- The struck skin of a 10 in marching drum head. Heights are below the shell's bearing edge.
- Bearing edge: on a shell of 125 mm outside radius, rounded at 2 mm on the outside.
- The skin is held in a metal channel that is crimped over a core:
  - channel inside: radius 127.8 to 132.2 mm, top of the ring at 9.1 mm, floor at 15.3 mm
  - core: radius 128.3 to 132.2 mm, underside at 14.9 mm
- The skin passes down inside the core and under it, bedded in epoxy.
- Pull: 2.7 kN in total, downward round the rim.
- Stick strokes, mostly at the centre, where a separate patch is bonded on. Outdoors, 0 to 40 °C.
- 6,000 a year.

The skin must carry 2.7 kN round a circle of about 249 mm and keep its pitch in damp weather. Polyester (PET) film takes up little water. At 0.3 mm the stress is 2,700 / (3.14 x 249 x 0.3 x sin 71°) = 12 MPa, far below its strength. The collar thins when it is formed, and 0.25 mm film would thin too far.

A flat sheet forced over the edge would pucker, so the film is heat-formed over a tool to its fitted shape. It lies flat to the bearing edge, turns over it with a 2 mm inside radius to match the wood, and slopes down at 71 degrees to the ring.

Inside the channel it runs down beside the core and turns outward under it, to a radius of 131.25 mm. That flange, about 3 mm wide, hooks under the core, so the grip does not depend on glue alone.

The model, in FreeCAD:

```python
"""Batter film."""

from math import cos, radians, tan
import FreeCAD as App
import Part
from FreeCAD import Vector

HEIGHT = 196
MID = HEIGHT / 2
SHELL_R, SHELL_H = 125, 178
EDGE_R = 2
EDGE_Z = MID - SHELL_H / 2
HOOP_T = 1.6
STEP_Z = 16.5
BATTER_T = 0.3  # 0.25 would thin too far in forming
RING_IN, RING_OUT, RING_H = 127, 133, 7
RING_T = 0.8
RING_DROP = STEP_Z + HOOP_T - EDGE_Z
COLLAR_SLOPE = 71
CORE_W = 3.9
CORE_R = RING_OUT - RING_T - CORE_W / 2


def bent(points, t, radius):
    """The section of a sheet of thickness t along a centre line; radius is inside the bends."""
    radii = radius if isinstance(radius, list) else [radius] * (len(points) - 2)
    points = [Vector(x, 0, z) for x, z in points]
    ways = [(b - a).normalize() for a, b in zip(points, points[1:])]
    offsets = [Vector(-w.z, 0, w.x) * (t / 2) for w in ways]

    # Both faces of the sheet, as the ends of their straight runs and the middles of their bends
    left, right = [points[0] + offsets[0]], [points[0] - offsets[0]]
    for i, r in enumerate(radii):
        half = ways[i].getAngle(ways[i + 1]) / 2
        setback = (r + t / 2) * tan(half)
        start = points[i + 1] - ways[i] * setback
        end = points[i + 1] + ways[i + 1] * setback
        outward = (ways[i] - ways[i + 1]).normalize()
        middle = points[i + 1] - outward * ((r + t / 2) * (1 / cos(half) - 1))
        across = (offsets[i] + offsets[i + 1]).normalize() * (t / 2)
        left += [start + offsets[i], middle + across, end + offsets[i + 1]]
        right += [start - offsets[i], middle - across, end - offsets[i + 1]]
    left.append(points[-1] + offsets[-1])
    right.append(points[-1] - offsets[-1])

    edges = []
    last = right[0]
    for side in (left, right[::-1]):
        edges.append(Part.LineSegment(last, side[0]).toShape())
        last = side[0]
        for start, middle, end in zip(side[1:-1:3], side[2:-1:3], side[3:-1:3]):
            edges.append(Part.LineSegment(last, start).toShape())
            edges.append(Part.Arc(start, middle, end).toShape())
            last = end
        edges.append(Part.LineSegment(last, side[-1]).toShape())
        last = side[-1]
    return Part.Face(Part.Wire(edges))


def film_section(t):
    """Over the bearing edge, down the collar, and under the ring's core."""
    edge = SHELL_R - EDGE_R + (EDGE_R + t / 2) * tan(radians(COLLAR_SLOPE / 2))
    collar, floor = RING_IN + RING_T + BATTER_T / 2, RING_T + BATTER_T / 2 - RING_DROP - RING_H
    knee = t / 2 - (collar - edge) * tan(radians(COLLAR_SLOPE))
    return bent([(0, t / 2), (edge, t / 2), (collar, knee), (collar + 0.15, floor), (CORE_R + 1, floor)], t, [EDGE_R, 1, 0.5])


film = film_section(BATTER_T).revolve(Vector(0, 0, 0), Vector(0, 0, 1), 360)

result = film
Part.show(result)
```
